One frame has to do five jobs in a kit car: two nose sides, floor, tail and a swinging gear carrier. That makes 150,000 a year from one mould. The set uses a 10 mm grid, 10 mm thickness and 7.8 mm holes for 7.88 mm pegs. The frame spans five holes each way. Datum: its centre.

As a nose side, it takes two 6 mm long studs in its rear edge at (-25, ±20), and a dry 7.6 mm axle turns in it at (20, -10) under about 1 N.

As the gear carrier, it swings 10° each way on a pin at (-20, 0). The pin has a 7.6 mm journal and a head 8.5 mm across and 1 mm thick, whose underside lies 8.5 mm above the frame's bottom face. The head must not stand proud. Two 7.6 mm gear pins turn at (20, ±20), and a peg sits at (20, 0).

Five jobs from one mould means every frame carries every feature, including the pivot that only one in five uses.

The body is 50 × 50 × 10 mm in injection moulded ABS, with a 30 mm square window. Fifteen plain cross holes run round the border, and they serve as peg holes and as dry bearings with 0.2 mm of play.

The sixteenth, at (-20, 0), is the pivot. Its seat is 8.7 mm across and 1.6 mm deep. That leaves 8.4 mm under the pin's head, so the frame turns with 0.1 mm of end play and the head lies 0.5 mm below the surface.

End holes elsewhere cut into the cross holes behind them. The swinging frame turns on the pivot, so I keep its wall unbroken: the rear edge has four end holes, none in the middle, and the front edge has all five.

The model, in CadQuery:

```python
"""Square frame."""

import cadquery as cq
from math import radians, tan

PITCH = 10  # hole spacing, and the section of every rod
DRAFT = 0.6
HOLE = 7.8
LEAD_IN = 0.3
LAND, RELIEF = 1.4, 0.06  # a cross hole is straight this far from its middle, then opens by this much a side for draft
PEG_REACH = 7  # into each of the two pieces
END_HOLE_DEPTH = PEG_REACH + 0.2
DIMPLE, DIMPLE_DEPTH, DIMPLE_OFFSET = 1.6, 2.5, 3.2  # coring between the holes
FRAME_ROWS = 5
PLAY = 0.1  # end play of what turns
PIVOT_HEAD = 8.5
PIVOT_SINK = 1.6


def row(count):
    """Hole centres of a row, about its middle."""
    return [(k - (count - 1) / 2) * PITCH for k in range(count)]


def turned(*outline):
    """A body of revolution about Z from (radius, height) corners."""
    return cq.Workplane("XZ").polyline(outline).close().revolve(360, (0, 0, 0), (0, 1, 0))


def through_hole():
    r, h = HOLE / 2, PITCH / 2
    upper = [(r, LAND), (r + RELIEF, h - LEAD_IN), (r + LEAD_IN, h), (0, h)]
    return turned(*[(x, -z) for x, z in upper[::-1]], *upper)


def end_hole(depth=END_HOLE_DEPTH):
    """A peg hole with its mouth at z = 0; it opens into the first cross hole."""
    r = HOLE / 2
    return turned((0, -depth), (r, -depth), (r, -LEAD_IN), (r + LEAD_IN, 0), (0, 0))


def pivot_hole():
    """A cross hole with a seat for the pivot pin's head."""
    r, h, head = HOLE / 2, PITCH / 2, PIVOT_HEAD / 2 + PLAY
    return turned((0, -h), (r + LEAD_IN, -h), (r + RELIEF, LEAD_IN - h), (r, -LAND), (r, LAND), (r + RELIEF / 2, h - PIVOT_SINK),
                  (head, h - PIVOT_SINK), (head + 0.02, h), (0, h))


def dimple():
    """A core hole in the upper face."""
    r, h = DIMPLE / 2, PITCH / 2
    return turned((0, h - DIMPLE_DEPTH), (r - DIMPLE_DEPTH * tan(radians(1)), h - DIMPLE_DEPTH), (r, h), (0, h))


def copies(tool, points, plane="XY", origin=(0, 0, 0)):
    """The tool at each of the points of a plane."""
    return cq.Workplane(plane, origin=origin).pushPoints(points).eachpoint(lambda loc: tool.val().moved(loc), True)


xs, ys, half = row(FRAME_ROWS), row(FRAME_ROWS), FRAME_ROWS * PITCH / 2
columns = (xs[0], xs[-1])
corners = (ys[0], ys[-1])
bearing = (xs[0], 0)

# the frame, drafted both ways from its middle plane
opening = (FRAME_ROWS - 2) * PITCH
wide_opening = opening + PITCH * tan(radians(DRAFT))
part = cq.Workplane("XY").rect(2 * half, 2 * half).extrude(PITCH / 2, both=True, taper=DRAFT)
for side in (1, -1):
    part = part.cut(
        cq.Workplane("XY")
        .rect(opening, opening)
        .workplane(offset=side * PITCH / 2)
        .rect(wide_opening, wide_opening)
        .loft(ruled=True)
    )

# cross holes
cross = [(x, y) for x in xs for y in ys if (y in corners or x in columns) and (x, y) != bearing]
part = part.cut(copies(through_hole(), cross))
part = part.cut(pivot_hole().translate((bearing[0], bearing[1], 0)))

# two pairs of core holes between neighbours
cores = [(x - PITCH / 2, y + d) for x in xs[1:] for y in corners for d in (DIMPLE_OFFSET, -DIMPLE_OFFSET)]
cores += [(x + d, y - PITCH / 2) for x in columns for y in ys[1:] for d in (DIMPLE_OFFSET, -DIMPLE_OFFSET)]
part = part.cut(copies(dimple(), cores))
part = part.cut(copies(dimple().mirror("XY"), cores))

# peg holes in the two end faces
part = part.cut(copies(end_hole(), [(0, y) for y in ys if y], "ZY", (-half, 0, 0)))
part = part.cut(copies(end_hole(), [(y, 0) for y in ys], "YZ", (half, 0, 0)))

result = part
```
